Job: hold the head of a lift table's ram, one lug on each side of it, and pass its push into a cross tube.
- The tube is 70 mm along the scissor arms and 50 mm high, with 10 mm outer corners and ordinary rolling tolerances. The lug is welded to it.
- The ram's pin is 20 mm in diameter. Its centre lies 65 mm behind the tube's centre and 92 mm above it.
- The ram's head is 40 mm wide and sits between the two lugs.
- Each lug takes up to 18.7 kN, forward and upward at 31 degrees to the arms.
- With the table down, the deck sheet is 36 mm above the pin's centre. A rib under the sheet, 40 mm deep, starts 51 mm in front of the pin's centre.
- With the table down, the flat end of the ram's cylinder, 89 mm in diameter, is 25 mm behind the pin's centre, measured along the ram.
- 4,000 a year, for indoor use.

The push comes almost square to a line from the pin to the tube, so the lug works as a short bent lever. A plate welded only on top of the tube would put that bending into one seam. I let the plate wrap the whole tube and weld it all round.

It is 12 mm S355, laser-cut. The window is 71.6 x 51.6 mm, to pass any tube within tolerance, and leaves at least 9 mm of rim. The pin's end is rounded at 22 mm, which clears the deck and leaves 3 mm to the cylinder; the neck's rear edge runs along the cylinder's end at the same gap, so it can't be moved back. From there the neck widens to 63 mm, where 18.7 kN at 58 mm gives about 140 MPa. The inner curve beside the window is tighter and more highly stressed; that spot needs proving under load.

The pin holes are reamed in line after both lugs are welded on.

CAD program (FreeCAD, mm):

```python
"""Ram lug. Wraps the torque tube, and leans back to the ram's eye."""

import FreeCAD as App
import Part
from FreeCAD import Vector
from math import acos, atan2, copysign, cos, degrees, radians, sin


def polar(length, angle):
    return Vector(length * cos(radians(angle)), length * sin(radians(angle)), 0)


def heading(way):
    return degrees(atan2(way.y, way.x))


PIN_D = 20
BOX_W = 70
BOX_H = 50
BOX_R = 10
BOX_PLAY = 1.6
BOX_WINDOW, BOX_WINDOW_AT = (BOX_W + BOX_PLAY, BOX_H + BOX_PLAY, 8), Vector(0, -BOX_PLAY / 2, 0)  # passes any tube to EN 10219, and rests on it
TORQUE_AT, EYE_AT = Vector(-190, 3, 0), Vector(-255, 95, 0)  # along and above the inner arm, from its pivot
RAM_LUG_T = 12
RAM_LUG_R = 22
RAM_LUG_RIM = 12


def contour(*corners):
    """The outline around corners, anticlockwise. Each is (x, y), or (x, y, r) for a circle that the edges touch; r < 0 is hollow."""
    circles = [(Vector(c[0], c[1], 0), (*c, 0)[2]) for c in corners]
    following = circles[1:] + circles[:1]
    normals = [heading(b - a) - degrees(acos((ra - rb) / (b - a).Length)) for (a, ra), (b, rb) in zip(circles, following)]
    edges = []
    for k, ((a, ra), (b, rb)) in enumerate(zip(circles, following)):
        start = a + polar(ra, normals[k])
        if ra:
            turn = (normals[k] - normals[k - 1]) % copysign(360, ra)
            middle = a + polar(ra, normals[k - 1] + turn / 2)
            edges.append(Part.Arc(a + polar(ra, normals[k - 1]), middle, start).toShape())
        edges.append(Part.LineSegment(start, b + polar(rb, normals[k])).toShape())
    return Part.Wire(edges)


x, y, r, eye = BOX_W / 2 - BOX_R, BOX_H / 2 - BOX_R, BOX_R + RAM_LUG_RIM, EYE_AT - TORQUE_AT
outline = contour((x, -y, r), (x, y, r), (eye.x, eye.y, RAM_LUG_R), (-x - 2 * r, y, -r), (-x, -y, r))
lug = Part.Face(outline).extrude(Vector(0, 0, RAM_LUG_T))
lug.translate(Vector(0, 0, -RAM_LUG_T / 2))
pin_hole = Part.makeCylinder(PIN_D / 2, 2 * RAM_LUG_T, eye - Vector(0, 0, RAM_LUG_T))

window_w, window_h, window_r = BOX_WINDOW
window = Part.makeBox(window_w, window_h, 2 * RAM_LUG_T, BOX_WINDOW_AT - Vector(window_w / 2, window_h / 2, RAM_LUG_T))
upright = [e for e in window.Edges if abs(e.tangentAt(e.FirstParameter).z) > 0.5]
window = window.makeFillet(window_r, upright)

result = lug.cut(pin_hole).cut(window)
Part.show(result)
```
